Inside a robot's forearm a hollow shaft carries up to 11.25 Nm at 3,300 rpm from a belt pulley to the wrist; it runs inside a tube of 32 mm bore, where a bush of 30.3 mm bore steadies it, and round a 20 mm shaft. Measured forward from its bearing's rear face, the bearing (30 mm bore) fills 0 to 7 mm and the pulley with its boss (30 mm bore, 8 mm low key) 7 to 29 mm, while a 22 mm bush for the inner shaft is pressed in at 571 to 581 mm. The wrist's stub plugs in from the front with a 28-tooth, module 0.8 spline from 621 to 641 mm, has a 25 mm shoulder at 651 mm and needs 2 mm of end float; 200 are needed a year.

The neighbours leave a ring between 20 and 32 mm, so I make the tube 30 mm outside and 22 mm inside. That leaves 1 mm to each neighbouring shaft. It starts as drawn C45 tube of 32 × 6 mm, because one drawn to 30 and 22 mm would have nothing left to grind outside, nor to bore inside for the pressed-in bush. The outside is ground all along, because bearing, pulley and steady bush all use it.

The tube is 649 mm long and stops 2 mm short of the stub's shoulder. Its broached socket is 24 mm long for 20 mm of teeth, which gives the float both ways. A 24.6 mm mouth guides the stub in, and a 3 mm relief behind the socket takes the broach's chips.

A circlip groove at 29 mm holds the pulley against the bearing. The keyway is 3.1 mm deep and leaves only 0.9 mm of wall at its middle, which is why the key is a low one. The key force is 11.25 / 0.015 = 750 N, or 750 / (10 × 2.4) = 31 MPa where the key's straight flanks meet the pulley. Torsion in the thin wall under the key is about 11,250 / (2 × 520 × 0.9) = 12 MPa.

The model, in CadQuery:

```python
"""A5 tube, the hollow shaft. z runs rearward: the front end lies at 370, and the bearing's rear face, from which the brief measures forward, at 1019."""

import math
import cadquery as cq

EDGE = 0.5  # lead-in chamfer
KEY_W = 8
KEY_L = 18
KEY_SUNK = 3.1
K5 = 0.01
SPLINE_MODULE = 0.8
SPLINE_L = 20
SPLINE_PLAY = 0.05
A5_SPLINE = 28
CLIPS = {10: (9.6, 1, 1.1, 3.3), 25: (23.9, 1.2, 1.3, 4.4), 30: (28.6, 1.5, 1.6, 5), 40: (37.5, 1.75, 1.85, 6)}  # DIN 471: groove diameter, thickness, groove width, lugs
CASE_END = 1012
A5_PULLEY = 990
A5_STUB_END = 398
END_FLOAT = 2
A5_TUBE_FROM = 370


def involute_gear(workplane, module, teeth, play=0):
    """Outline of a 20 degree gear; play widens it all round, for the hub that it plugs into."""
    r = module * teeth / 2
    base, tip, root = r * math.cos(math.radians(20)), r + module + play, r - (0.95 if play else 1.25) * module

    def point(radius, k, side):
        a = math.acos(min(base / radius, 1))
        half = math.pi / 2 / teeth + 0.0149 - math.tan(a) + a + play / r
        angle = 2 * math.pi * k / teeth + side * half
        return (radius * math.cos(angle), radius * math.sin(angle))

    radii = [root + (tip - root) * i / 5 for i in range(6)]
    gear = workplane.moveTo(*point(root, 0, -1))
    for k in range(teeth):
        gear = (
            gear.spline([point(q, k, -1) for q in radii[1:]], includeCurrent=True)
            .threePointArc(point(tip, k, 0), point(tip, k, 1))
            .spline([point(q, k, 1) for q in radii[-2::-1]], includeCurrent=True)
            .threePointArc(point(root, k + 0.5, 0), point(root, k + 1, -1))
        )
    return gear.close()


def spline_tip(teeth):
    return round(SPLINE_MODULE * (teeth + 2), 1)


def spline_socket(teeth, z0, z1):
    """What the broach takes from a bore."""
    return involute_gear(cq.Workplane("XY", origin=(0, 0, z0)), SPLINE_MODULE, teeth, SPLINE_PLAY).extrude(z1 - z0)


def keyway(d, z0, z1, width, depth):
    """A round-ended slot on the +x side of a shaft."""
    plane = cq.Plane(origin=(d / 2 - depth, 0, (z0 + z1) / 2), xDir=(0, 0, 1), normal=(1, 0, 0))
    return cq.Workplane(plane).slot2D(z1 - z0, width).extrude(depth + 1)


A5_KEY = A5_PULLEY + 1
A5_TEETH = (A5_STUB_END - SPLINE_L, A5_STUB_END)
A5_SOCKET = (A5_TEETH[0] - END_FLOAT, A5_STUB_END + END_FLOAT)
A5_RELIEF = (spline_tip(A5_SPLINE) + 0.6, A5_SOCKET[1], A5_SOCKET[1] + 3)  # takes the broach's chips
A5_TUBE_TO = CASE_END + 7

outside = (30 + K5) / 2
entry = A5_RELIEF[0] / 2
bore = 22 / 2
groove = CLIPS[30][0] / 2
groove_from = A5_PULLEY - CLIPS[30][2]

tube = (
    cq.Workplane("XZ")
    .polyline([
        (outside - EDGE, A5_TUBE_FROM),
        (outside, A5_TUBE_FROM + EDGE),
        (outside, groove_from),
        (groove, groove_from),
        (groove, A5_PULLEY),
        (outside, A5_PULLEY),
        (outside, A5_TUBE_TO - EDGE),
        (outside - EDGE, A5_TUBE_TO),
        (bore + EDGE, A5_TUBE_TO),
        (bore, A5_TUBE_TO - EDGE),
        (bore, A5_SOCKET[0] + EDGE),
        (bore + EDGE, A5_SOCKET[0]),
        (entry, A5_SOCKET[0]),
        (entry, A5_TUBE_FROM + EDGE),
        (entry + EDGE, A5_TUBE_FROM),
    ])
    .close()
    .revolve(360, (0, 0, 0), (0, 1, 0))
)
relief = cq.Workplane("XY", origin=(0, 0, A5_RELIEF[1])).circle(entry).extrude(A5_RELIEF[2] - A5_RELIEF[1])

result = (
    tube.cut(keyway(30, A5_KEY, A5_KEY + KEY_L, KEY_W, KEY_SUNK))
    .cut(relief)
    .cut(spline_socket(A5_SPLINE, *A5_SOCKET))
)
```
